A short level tube braces the front and rear landing legs of a drone. Each of its ends needs a fitting that a bolt can pull up against the leg's socket.

1. Tube: aluminium, 20 mm outside, 18 mm bore, 222 mm long, with square ends.
2. The two sockets have flat faces, 226 mm apart, square to the tube.
3. An M5 bolt comes through each socket on the tube's axis and reaches 11 mm past the flat face.
4. Tightening the bolt must not load the tube or its joint.
5. Landing load along the brace: take 490 N, the whole aircraft at twice its weight on one side.
6. The fitting stays in the tube for life, even if one means of fixing fails.
7. Outdoors, wet. 800 a year.

A round plug with a thread on its axis is plain lathe work, from 6061-T6 bar like the tube, so the two do not corrode each other.

- A collar of 20 mm diameter and 2 mm thickness fills the space between tube and socket. The bolt squeezes the collar against the flat, so its pull never reaches the tube.
- The plug is 17.75 mm across, which leaves about 0.12 mm all round for adhesive, and 16 mm of it lies in the tube. At 490 N the bond sees 490 / (π × 17.75 × 16) = 0.55 MPa.
- An M3 screw through the tube's wall is the second fixing. On a 1 mm wall it bears with 490 / 3 = 163 MPa, which 6061-T6 can take.
- That screw stands 14 mm from the face, just beyond the bolt's tip at 11 mm.
- The M5 thread runs right through, so it can be tapped without a blind end.

The model, in CadQuery:

```python
"""Brace plug."""

import cadquery as cq

GLUE = 0.25
LEAD_IN = 0.5
TUBE_WALL = 1
GEAR_D = 20
PLUG_COLLAR = 2
PLUG_L = 18
PLUG_PIN = 14

GEAR_BORE = GEAR_D - 2 * TUBE_WALL


def make_brace_plug():
    plug = (
        cq.Workplane("XY")
        .circle(GEAR_D / 2)
        .extrude(PLUG_COLLAR)
        .faces(">Z")
        .workplane()
        .circle((GEAR_BORE - GLUE) / 2)
        .extrude(PLUG_L - PLUG_COLLAR)
        .faces(">Z")
        .edges()
        .chamfer(LEAD_IN)
        .faces(">Z")
        .workplane()
        .hole(5)
    )
    pin = cq.Workplane("YZ", origin=(0, 0, PLUG_PIN)).circle(3 / 2).extrude(GEAR_D)
    return plug.cut(pin)


result = make_brace_plug()
```
